Each side of a lap desk's drawer slides on a fixed runner, which also stops two folded leg frames from swinging up too far. Let x = 0 be the middle of the desk's centre rail, with x toward the drawer's opening. The centre rail supports the runner from below at x = 0, and a cross tie hangs beneath the two runners at x = 70. Both are 20 mm wide, and each takes a 3 mm countersunk wood screw through the runner. A 12 mm thick frame stub supports the runner up to the frame's end face at x = 254. Wood glue joins the runner to all three. The drawer's side has a groove 6.5 mm high and 3 mm deep, and runs 1 mm clear of the stub's end. Two leg stretchers, 22 mm wide and centred at x = ±45.8, come up against the runner's underside when folded. The loaded drawer weighs about 4 N. Every desk has two, so 60,000 a year are needed.

A straight strip does both jobs if it is long enough. Planed bamboo is sawn to 20 x 5.5 mm, and varnished only after it is glued into the frame, as the glue needs bare wood.

It starts at x = -56.8, the far edge of the second stretcher, so both leg frames meet it over their full 22 mm width. It ends flush with the frame at x = 254, which makes it 310.8 mm long.

The 5.5 mm thickness leaves 1 mm of play in the groove's height. Of the 20 mm width, 16.5 mm is seated in the stub and 3.5 mm stands out beyond it. After the 1 mm gap to the drawer, 2.5 mm enters the groove and leaves 0.5 mm to its bottom. The groove therefore guides the drawer before its side can touch the stub.

Two 3.3 mm holes, countersunk from above at x = 0 and 70, are drilled in a jig. They lie on the centre line, both behind the closed drawer, so its groove never reaches the screw heads.

CAD program (CadQuery, mm):

```python
"""Runner. Carries the drawer and stops both pairs of legs when they fold; x = 0 lies over the middle of the centre rail."""

from math import cos, radians, sin
import cadquery as cq

frame_l = 508
rail_t = 12
finger = 5.5
bar_w = 20
runner_w, runner_t, runner_z = 20, finger, 21
drawer_l = 180
face_gap = 6                                    # shut against the cross tie, fingertips reach behind the face
tie_x = frame_l / 2 + face_gap - drawer_l - bar_w / 2
leg_w = 26
leg_t = 10
stretcher_w = 22
splay, bevel_h = 30, 7                          # an open leg leans on the bevel of the end rail or stub
pivot_z = runner_z - leg_t / 2                  # folded, both stretchers lie against the runners
pivot_x = frame_l / 2 - rail_t - (leg_w / 2 + (pivot_z - bevel_h) * sin(radians(splay))) / cos(radians(splay))
stretcher_at = 176
stretcher_x = pivot_x - stretcher_at
runner_start = -stretcher_x - stretcher_w / 2
screw_head = 6
screw_hole = 3.3

runner = (
    cq.Workplane("XY", origin=(runner_start, 0, 0))
    .box(frame_l / 2 - runner_start, runner_w, runner_t, centered=(False, True, False))
    .faces(">Z")
    .workplane(origin=(0, 0, runner_t))
    .pushPoints([(0, 0), (tie_x, 0)])
    .cskHole(screw_hole, screw_head, 90)
)

result = runner
```
